Please design the flag that tells a soldering robot which way its turning shaft must go to find home, and that also ends the shaft's travel.

Angles count anticlockwise from above, with the shaft at mid-travel; radii are from its axis. The shaft is 12 mm with a flat 5 mm from the axis, facing 270 degrees. It turns 165 degrees each way and must be stopped a few degrees later.

- A fixed 4 mm pin stands at 180 degrees, radius 28.5 mm.
- A slotted light sensor stands at 90 degrees. Its slot is 5 mm high and runs from radius 22.5 to 32.5 mm; anything 3 mm inside the mouth covers the beam.
- The beam must be covered from about 85 degrees of anticlockwise turn to the stop, and free on the whole clockwise side.

A 16 mm spacer below, whose top lies 1 mm above the slot's lower face, and a pulley above clamp the part. The drive pushes with 1.2 N m. We need 300 a year.

One flat piece can do both jobs if its two features have different radii. The stop finger points to 0 degrees and reaches 31 mm, so it hits the pin but clears the slot's floor by 1.5 mm. Its tapered flank meets the pin at about 170 degrees, 5 past the working travel.

The sensor's sector is 26 mm in radius: 3.5 mm into the slot, yet 0.5 mm inside the pin, which it must pass. It trails the finger by 82 degrees. At the anticlockwise stop its edge is still 2 degrees past the beam; at the clockwise stop it stays 18 degrees short of it.

Steel sheet 3 mm thick leaves 1 mm above and below in the slot. The pin's force is 1.2 / 0.0285 = 42 N, about 10 MPa where the finger leaves the hub. The outline, with its D-shaped hole 0.1 mm clear of the shaft, is cut by laser in one go and needs no bend.

CAD program (CadQuery, mm):

```python
"""R flag. Keyed on the shaft's flat. Its finger, and then the sector behind it, cover the home sensor from about 82 degrees of anticlockwise turn to the stop, so the robot knows which way home lies; the finger also meets the stop pin"""

import math

import cadquery as cq

PLATE = 3
R_JOURNAL = 12
SHAFT_FLAT = 5
R_FLAG_R = 31
R_SECTOR = 82
R_SECTOR_R = 26


def rim(angle):
    """The point of the sector's rim at this angle in degrees."""
    a = math.radians(angle)
    return (R_SECTOR_R * math.cos(a), R_SECTOR_R * math.sin(a))


finger = (
    cq.Workplane("XY")
    .polyline([(0, -8), (R_FLAG_R, -2.5), (R_FLAG_R, 2.5), (0, 8)])
    .close()
    .extrude(PLATE)
    .edges("|Z and >X")
    .fillet(1)
)

sector = (
    cq.Workplane("XY")
    .lineTo(*rim(0))
    .threePointArc(rim(-R_SECTOR / 2), rim(-R_SECTOR))
    .close()
    .extrude(PLATE)
)

bore = cq.Workplane("XY").circle(R_JOURNAL / 2 + 0.1).extrude(PLATE)
flat = cq.Workplane("XY").center(0, -SHAFT_FLAT - 0.1 - 2 / 2).rect(8, 2).extrude(PLATE)

flag = (
    cq.Workplane("XY")
    .circle(13)
    .extrude(PLATE)
    .union(finger)
    .union(sector)
    .cut(bore.cut(flat))
)

result = flag
```
